Above a kiosk's screen, one part carries two loudspeakers and a microphone board. All are changed from behind, through a door.

Zero is the middle of the kiosk, at the lower row of frame threads. The frame is two upright tubes with M4 threads at x = ±155, at heights 0 and 22.

- Each loudspeaker sits on its own plate, held by two M4 screws from behind, at x = 114 and 132 (and mirrored), height 0. To come out, the plate slides inward between your part and the tubes. It needs 6 mm there, measured from the tubes' nut faces. The loudspeaker's box, in front of the plate, reaches up to −14 and comes out beneath your part.
- The microphone board has M3 holes at x = ±30, height 3, and sits behind your part.
- The camera below reaches up to −35. Its screws must stay open to a driver from behind.

Room: up to height 50, and 340 mm wide. Load: about 5 N per loudspeaker. 40 a year.

The loads are a few newtons, so a flat strip of 2 mm aluminium 5052 is enough: 334 x 40 mm, laser cut, with 6 mm corners and no bends.

It spans heights −9 to 31. That takes in both rows of frame threads and ends 26 mm above the camera, whose screws stay free, and 5 mm above the loudspeakers' boxes, which come out beneath it.

The four frame holes are 7.1 mm, for pressed-in spacers 8 mm long. Their front ends lie flush, so 6 mm stand out behind the bar, and that is the gap in which the loudspeaker plates slide.

Everything else is screwed on from behind, where nobody can hold a nut in front. The threads are therefore pressed into the bar: four 5.4 mm holes for M4 nuts at x = ±114 and ±132, and two 4.2 mm holes for M3 standoffs at x = ±30.

The model, in FreeCAD:

```python
"""Sensor bar. Heights (y) are from the middle of the screen: the brief's zero, the lower row of frame threads, is at y = 437. z = 0 is the rear face."""

import FreeCAD as App
import Part
from FreeCAD import Vector

CLINCH_HOLE = {3: 4.2, 4: 5.4, 6: 8.7}  # for self-clinching nuts and standoffs
UPRIGHT_X = 155
BAR_W, BAR_FOOT, BAR_HEAD, BAR_T, BAR_SCREW_HEIGHTS = 334, 428, 468, 2, (437, 459)  # it lies above the camera, whose screws stay open to the door
SPACER_D = 7.1
SPEAKER_TAB_X = 123
TAB_SCREW_PITCH = 18
MIC_BOARD_AT = (0, 440)
MIC_BOARD_PITCH = 60


def grid(size, about=(0, 0)):
    """The corners of a rectangle; a side of 0 leaves two."""
    return sorted({(about[0] + i * size[0] / 2, about[1] + j * size[1] / 2) for i in (-1, 1) for j in (-1, 1)})


BAR_HOLES = [(x, h) for h in BAR_SCREW_HEIGHTS for x in (-UPRIGHT_X, UPRIGHT_X)]
TAB_HOLES = [p for side in (-1, 1) for p in grid((TAB_SCREW_PITCH, 0), (side * SPEAKER_TAB_X, BAR_SCREW_HEIGHTS[0]))]
MIC_BOARD_HOLES = grid((MIC_BOARD_PITCH, 0), MIC_BOARD_AT)


def holes(d, spots):
    """Cylinders that cut round holes through the bar."""
    return [Part.makeCylinder(d / 2, BAR_T + 2, Vector(x, y, -1)) for x, y in spots]


bar = Part.makeBox(BAR_W, BAR_HEAD - BAR_FOOT, BAR_T, Vector(-BAR_W / 2, BAR_FOOT, 0))
bar = bar.makeFillet(6, [e for e in bar.Edges if e.BoundBox.ZLength > BAR_T / 2])
bar = bar.cut(
    holes(SPACER_D, BAR_HOLES)
    + holes(CLINCH_HOLE[4], TAB_HOLES)
    + holes(CLINCH_HOLE[3], MIC_BOARD_HOLES)
)

result = bar
Part.show(result)
```
